A beam's front cover comes in two halves, end to end. This piece joins them at mid-span, where they have no other support, and fills the gap between them as a visible accent.

Measured from the cover's front face, rearward, and from the middle of the gap:
- The gap is 6 mm wide and the halves are 107 mm high. Their front edges are rounded to 4 mm at top and bottom.
- Each half has a 3 mm web. Behind it is a recess 73 mm high, between edges that are 6.5 mm thick.
- Each half has two countersunk holes for M3 x 6 screws, 9 mm from the middle of the gap and 25 mm above and below mid-height.
- Arms travel past 4 mm in front of the face, and a carriage plate passes 8 mm behind it.
- The covers weigh 1.7 kg over a 1.44 m span, about 3 N m at the joint.

Thirty a year are needed.

The joint has to pass 3 N m between the halves without standing out at front or back. I make a cross-shaped piece: a rib that fills the gap and a tongue behind the webs.

The rib is 6 mm wide and 106 mm high, 0.5 mm short of the cover at each end, and flush in front so that the arms clear it. Its front corners are rounded to 4 mm, like the halves' edges; square ones would stand 1.3 mm proud of them. The tongue reaches 12 mm behind each half and is 66 mm high, so it drops into the recess with 3.5 mm to spare above and below.

The tongue is 2.5 mm thick, which gives an M3 thread five turns. The screw tips end 6 mm behind the front face, 2 mm short of the carriage plate. With the screws 50 mm apart in height, 3 N m is about 60 N on each.

It is milled from 6061 plate, since the step between rib and tongue rules out a flat cut part, and anodised orange.

The part in FreeCAD (millimetres):

```python
"""Front joiner. A rib between the halves, and a tongue behind them.

x runs rearward, with the cover's front face at x = -48; y = 0 is the middle of the gap, and z = 0 is mid-height.
"""

import FreeCAD as App
import Part
from FreeCAD import Vector

REAR = Vector(1, 0, 0)
JOINER_W = 6  # the width of the gap

joiner = Part.makeBox(5.5, JOINER_W, 106, Vector(-48, -JOINER_W / 2, -53))
front = [e for e in joiner.Edges if abs(e.CenterOfMass.x + 48) < 1e-6 and abs(abs(e.CenterOfMass.z) - 53) < 1e-6]
joiner = joiner.makeFillet(4, front)  # rounded in front like the halves
joiner = joiner.fuse(Part.makeBox(2.5, 30, 66, Vector(-45, -15, -33))).removeSplitter()

# Tapped holes, drawn at the major diameter
d = 3
holes = [Part.makeCylinder(d / 2, 2.5, Vector(-45, y, z), REAR) for y in (-9, 9) for z in (-25, 25)]
joiner = joiner.cut(holes)

result = joiner
Part.show(result)
```
